- Wipes dust off a 12 mm polished tube ahead of a sliding bush.
- Datum: floor of the pocket in the bush's end, positive outward.
- Pocket: 15 mm across, 1.6 mm deep, with a 0.4 mm radius in its corner.
- A steel spacer closes the pocket from 1.6 to 2.6 mm; its bore is 13.8 mm. At one end of the slider the spacer is picked to take up play, 0.8 to 1.2 mm thick, so its outer face lies at 2.4 to 2.8 mm there. A circlip lies beyond it, so the scraper must end inside the spacer.
- The bush has 12.15 mm bore and can sit 0.075 mm off centre on the tube.
- The tube's end, tapered to 11.4 mm, is pushed through at assembly. A groove follows 1.1 mm from the end, 11.3 mm across and 1 mm wide; its inner flank is a ramp, 0.9 mm long, back up to 12 mm.
- Drag counts: the cylinder has only 14 N at its lowest pressure. No thrust reaches the scraper.
- -10 to 60 °C, up to 500 mm/s. 20,000 a year.

Low drag and steady contact pull against each other, and a slender lip serves both. Moulded in nitrile rubber, it is 0.3 mm thick at the tip and touches the tube on a land only 0.25 mm wide.

The lip is moulded to 11.6 mm, so the tube stretches it by 0.2 mm all round. With the bush 0.075 mm off centre, 0.125 mm remains on the slack side and the lip stays on the tube. It is also larger than the tube's 11.4 mm nose, so the nose doesn't catch it at assembly. In the groove behind the nose the lip closes to 11.6 mm again, and the ramp lifts it out.

The heel fills the 15 mm pocket and is 1.7 mm long, 0.1 mm more than the pocket's depth: the spacer nips it and it can't turn or creep. Its 12.75 mm bore keeps the heel off the tube. The lip leans outward, toward the dust, and ends at 2.4 mm, 0.2 mm inside the outer face of a 1 mm spacer and level with that of the thinnest, 0.8 mm. With that one the scraper misses the need to end inside the spacer. At the end where the spacer is picked, the circlip's groove must move 0.2 mm outward and the spacers must run from 1 to 1.4 mm; the lip then ends at least 0.2 mm inside there too.

CAD program (build123d, mm):

```python
"""Scraper. The heel lies in the bush's pocket; the lip leans out through the spacer and wipes the tube."""

from build123d import *

BUSH_L = 6
SCRAPER_Z, SCRAPER_D, SCRAPER_BORE, SEAT_R = 4.4, 15, 12.75, 0.4
SCRAPER_HEEL_L = BUSH_L - SCRAPER_Z + 0.1  # nipped by the spacer
SCRAPER_L, LIP_D, LIP_W, LIP_T, LIP_ROOT_Z, LIP_ROOT_D = 2.4, 11.6, 0.25, 0.3, 0.9, 13.15  # a slender lip, which presses with about 2 N and follows the tube through the bush's play


def half_section(points):
    """Half of a round piece's section, from (diameter, z) points."""
    with BuildSketch(Plane.XZ) as section:
        Polygon(*[(d / 2, z) for d, z in points], align=None)
    return section.sketch


with BuildPart() as scraper:
    revolve(half_section([(SCRAPER_BORE, 0), (SCRAPER_D, 0), (SCRAPER_D, SCRAPER_HEEL_L), (LIP_ROOT_D, SCRAPER_HEEL_L),
                          (LIP_D + 2 * LIP_T, SCRAPER_L), (LIP_D, SCRAPER_L), (LIP_D, SCRAPER_L - LIP_W), (SCRAPER_BORE, LIP_ROOT_Z)]), Axis.Z)
    fillet(scraper.edges().group_by(Axis.Z)[0].sort_by(SortBy.LENGTH)[-1], SEAT_R)

result = scraper.part
```
